Wiping liquid must not run past the screen and camera of a hospital robot, which look out through two windows in its sloping lid. From the middle of the screen's lower edge, up the slope, the screen's window is 230 x 142 centred at 70 and the camera's 34 x 14 centred at -17, both with R4 corners; the housings behind them are flat, 252 x 159 centred at 72.5 and 46 x 22 centred at -19, and lie 3.5 mm under the lid's inner face. Only the screen's face, 228 x 140, and the camera's, 32 x 12, stand up from them, in the middle of the windows and flush with the lid's outside. The lid is thin plastic and shouldn't be pushed up by more than about 60 N; 300 a year.

The gap of 3.5 varies with a formed lid, so the seal must be thick and soft. I use self-adhesive foam, 5 mm thick, which the lid squeezes by 30 %. At about 5 kPa over some 8,000 mm² it pushes back with 40 N.

The two housings are only 1 mm apart, so separate seals would leave a joint just where liquid runs down the slope. One piece covers both: a frame for the screen, with a neck below it for the camera.

Its outline follows the housings' edges, which lets the fitter place it by eye. The openings match the lid's windows, so no foam shows. That leaves borders of 11 mm at the sides and top of the screen, 9 between the windows, and 6 round the camera and below the screen on both sides of the neck. A steel-rule die cuts outline and windows in one stroke and costs little; outer corners are R3, as on the housings.

The model, in CadQuery:

```python
"""Screen gasket."""

import cadquery as cq

SCREEN, CAMERA = (0, 70, 228, 140), (0, -17, 32, 12)
WINDOW_GAP = 1
GASKET_T = 5
DISPLAY_HOUSING, CAMERA_HOUSING = (0, 72.5, 252, 159, 3), (0, -19, 46, 22, 3)


def rimmed(face, r, rim=WINDOW_GAP):
    """An outline all round a unit's face: middle, width, height and corner radius."""
    x, y, w, h = face
    return x, y, w + 2 * rim, h + 2 * rim, r


TOP_WINDOWS = [rimmed(face, r=4) for face in (SCREEN, CAMERA)]


def corners(x, y, w, h, r):
    return [(x + sx * w / 2, y + sy * h / 2) for sx, sy in ((-1, -1), (1, -1), (1, 1), (-1, 1))]


SCREEN_RIM, CAMERA_RIM = (corners(*housing) for housing in (DISPLAY_HOUSING, CAMERA_HOUSING))
CAMERA_NECK = [(x, SCREEN_RIM[0][1]) for x, _ in CAMERA_RIM[:2]]
SCREEN_GASKET = [SCREEN_RIM[0], CAMERA_NECK[0], *CAMERA_RIM[:2], CAMERA_NECK[1], *SCREEN_RIM[1:]]


def gasket(outline, windows, r):
    foam = cq.Workplane("XY").polyline(outline).close().extrude(GASKET_T).edges("|Z").fillet(r)
    for x, y, w, h, window_r in windows:
        opening = cq.Workplane("XY").center(x, y).rect(w, h).extrude(GASKET_T).edges("|Z").fillet(window_r)
        foam = foam.cut(opening)
    return foam


result = gasket(SCREEN_GASKET, TOP_WINDOWS, DISPLAY_HOUSING[4])
```
